On the shaft of a small brushed motor, 2 mm with a knurl of 2.04 mm, sits the first gear of a servo, which turns at 13,500 rpm at 7.4 V and passes on 45 mN·m at stall. It drives a brass wheel of module 0.3, 86 teeth, 20° and a profile shift of −0.3 at 15.45 mm centres; measured from the motor's front face, that wheel lies between 2.1 and 3.6 mm, the motor's boss ends at 1.7 mm, the shaft at 5 mm and the roof above it at 5.4 mm. The motor is fitted with this gear already on it, through a 6.5 mm hole, the mesh is greased, and 20,000 are needed a year.

The centre distance and the wheel leave 17 teeth at module 0.3. A profile shift of +0.3 balances the wheel's −0.3 and thickens the small gear's teeth. The tip circle is then 5.88 mm, which passes the 6.5 mm hole with 0.3 mm all round.

At stall the teeth carry 0.045 / 0.00255 ≈ 18 N, so brass is strong enough. It turns and hobs quickly from bar and needs no heat treatment. Between the 2 mm bore and the tooth roots 1.26 mm of metal remains, enough to be pressed over the knurl, which carries the torque.

The gear is 3 mm long and reaches from 2 to 5 mm above the motor's face, so it covers the 1.5 mm wheel wherever end play puts it. Each tooth is thinned by 0.05 mm for running clearance. The edges are broken by 0.15 mm.

The part in FreeCAD (millimetres):

```python
"""Motor pinion. Its origin lies on the shaft's axis at the gear's lower end, 2 mm above the motor's front face; +Z points away from the motor."""

import math
import FreeCAD as App
import Part
from FreeCAD import Vector


class Teeth:
    def __init__(self, module, count, shift, backlash=0.025, angle=20):  # each tooth is thinned by its backlash
        self.module = module
        self.count = count
        self.shift = shift
        self.backlash = backlash
        self.angle = angle


MOTOR_PINION = Teeth(0.3, 17, 0.3, 0.05)
TOOTH_BREAK = 0.15
MOTOR_PINION_H = 3
MOTOR_SHAFT_D = 2


def tip_d(teeth):
    return teeth.module * (teeth.count + 2 + 2 * teeth.shift)


def root_d(teeth):
    return teeth.module * (teeth.count - 2.5 + 2 * teeth.shift)


def polar(radius, angle):
    return Vector(radius * math.cos(angle), radius * math.sin(angle), 0)


def half_tooth(teeth, radius):
    """Half the angle that an involute tooth spans at a radius."""
    pressure, pitch_r = math.radians(teeth.angle), teeth.module * teeth.count / 2
    thickness = teeth.module * (math.pi / 2 + 2 * teeth.shift * math.tan(pressure)) - teeth.backlash
    local = math.acos(min(1, pitch_r * math.cos(pressure) / radius))
    return thickness / (2 * pitch_r) + math.tan(pressure) - pressure - math.tan(local) + local


def toothed(teeth, outside_d):
    """Outline of involute teeth with round roots, one tooth on +X."""
    tip, root = outside_d / 2, root_d(teeth) / 2
    foot, pitch = root + 0.2 * teeth.module, 2 * math.pi / teeth.count
    flank = [(r, half_tooth(teeth, r)) for r in (foot, (foot + tip) / 2, tip)]
    rising, falling = [polar(r, -half) for r, half in flank], [polar(r, half) for r, half in reversed(flank)]
    tooth = [
        Part.Arc(*rising).toShape(),
        Part.Arc(rising[-1], Vector(tip, 0, 0), falling[0]).toShape(),
        Part.Arc(*falling).toShape(),
        Part.Arc(falling[-1], polar(root, pitch / 2), polar(foot, pitch - flank[0][1])).toShape(),
    ]
    return Part.Face(Part.Wire([edge.rotated(Vector(0, 0, 0), Vector(0, 0, 1), 360 * k / teeth.count)
                                for k in range(teeth.count) for edge in tooth]))


def half_section(corners):
    """A turned piece's half section in XZ, from (diameter, height) corners."""
    points = [Vector(d / 2, 0, z) for d, z in corners]
    return Part.Face(Part.makePolygon(points + points[:1]))


def rim(teeth, face):
    """Corners of a gear blank's rim, with both edges broken."""
    tip = tip_d(teeth)
    return [(tip - 2 * TOOTH_BREAK, 0), (tip, TOOTH_BREAK), (tip, face - TOOTH_BREAK), (tip - 2 * TOOTH_BREAK, face)]


teeth = MOTOR_PINION
blank = [(MOTOR_SHAFT_D, 0), *rim(teeth, MOTOR_PINION_H), (MOTOR_SHAFT_D, MOTOR_PINION_H)]

# The blank is turned by half a pitch, so that its seam falls in a gap and splits no tooth
turned = half_section(blank).revolve(Vector(0, 0, 0), Vector(0, 0, 1), 360)
turned = turned.rotated(Vector(0, 0, 0), Vector(0, 0, 1), 180 / teeth.count)
gear = toothed(teeth, tip_d(teeth) + TOOTH_BREAK / 2).extrude(Vector(0, 0, MOTOR_PINION_H))

result = turned.common(gear)
Part.show(result)
```
